- Conductor at the end of a string of solar cells. It collects current from the front (minus) of the last cell strip and takes it to a bus. The strip's back is plus.
- Five share a strip 156.75 mm wide that gives 2.8 A.
- Datum: the strip's edge nearest the bus, and its back face.
- Strip: 52.25 mm long, 0.2 mm thick, brittle.
- Bus: 3 to 8 mm beyond the edge, its underside level with the strip's back. The connection is made on this underside.
- Soft encapsulant fills the space from 0.6 mm below to 0.8 mm above the datum face; the conductor must stay buried in it.
- The panel bends along the conductor, sun side outwards, to a 500 mm radius.
- Days swing by 70 K. The laminate, which carries the bus, expands by 17 millionths per kelvin more than silicon.
- Sealed in, outdoors, -30 to 80 C.
- 400,000 a year.

The ribbon must collect along the strip, then cross to the bus without touching the strip's edge or tearing in daily heat.

- **Wire:** soft tinned copper, 1 x 0.2 mm, formed and cut from the spool. It carries 0.56 A, or 2.8 A/mm2. Five ribbons shade 5/156.75 = 3% of the strip.
- **Soldered length:** 45.25 mm, starting 1 mm inside the far edge so that it can't bridge to the plus side.
- **Rise:** over the next 5 mm it lifts by 0.2 mm. It then falls 0.6 mm within 4 mm, and passes the strip's edge with about 0.12 mm to spare. Without the lift, this step would press on the edge.
- **Heat movement:** from strip middle to bus middle is 31.6 mm, so a day moves them 0.04 mm. Spread over 9 mm of unsoldered ribbon this is 0.4%; over the bare 3 mm it would be 1.3%.
- **Bus end:** 5 mm straight, soldered under the bus's full width.

It is drawn flexed to 440 mm, slightly tighter than asked.

The model, in build123d:

```python
"""Front end ribbon.

The origin is the middle of the wire's section at its tip on the strip: 51.25 mm before the strip's edge nearest the bus,
and 0.3 mm above the strip's back. There +y points along the strip to the bus, and +z to the sun.
"""

from math import atan, degrees, radians, sin
from build123d import *

WAFER = 156.75
CELL_T = 0.2
GAP = 2
CUTS = 3
STRIP = WAFER / CUTS
PITCH = STRIP + GAP
BOW_R = 440
RIBBON_W = 1
RIBBON_T = 0.2
BUS_W = 5
RIBBON_LEVEL = (CELL_T + RIBBON_T) / 2
REACH = STRIP / 2 - 1  # from a strip's middle to a ribbon's tip
STEP_L, HUMP_L, HUMP_H = 4, 5, 0.2  # an unsoldered wave from the strip's front to the bus's underside takes up heat movement
LAP_L = REACH + PITCH / 2 - STEP_L / 2 - HUMP_L


def lap(length, level):
    """A straight length of ribbon that flexes with the panel."""
    return -degrees(length / BOW_R), BOW_R + level


def jog(length, rise):
    """Two opposite bends that take a ribbon to another level."""
    angle, flex = 2 * degrees(atan(rise / length)), degrees(length / 2 / BOW_R)
    radius = length / 2 / sin(radians(abs(angle)))
    return [(angle - flex, radius), (-angle - flex, radius)]


OVER_STRIP = [lap(LAP_L, RIBBON_LEVEL), *jog(HUMP_L, HUMP_H)]
FRONT_RIBBON = [*OVER_STRIP, *jog(STEP_L, -2 * RIBBON_LEVEL - HUMP_H), GAP + BUS_W - STEP_L / 2]
width = RIBBON_W
thick = RIBBON_T
moves = FRONT_RIBBON

with BuildPart() as wire:
    with BuildLine() as path:
        at, way = Vector(), Vector(0, 1, 0)
        for move in moves:
            if isinstance(move, tuple):
                angle, radius = move
                chord = 2 * radius * sin(radians(abs(angle) / 2))
                run = TangentArc(at, at + way.rotate(Axis.X, angle / 2) * chord, tangent=way)
            else:
                run = Line(at, at + way * move)
            at, way = run @ 1, run % 1
    with BuildSketch(Plane.XZ):
        Rectangle(width, thick)
    sweep(path=path.wire())

result = wire.part
```
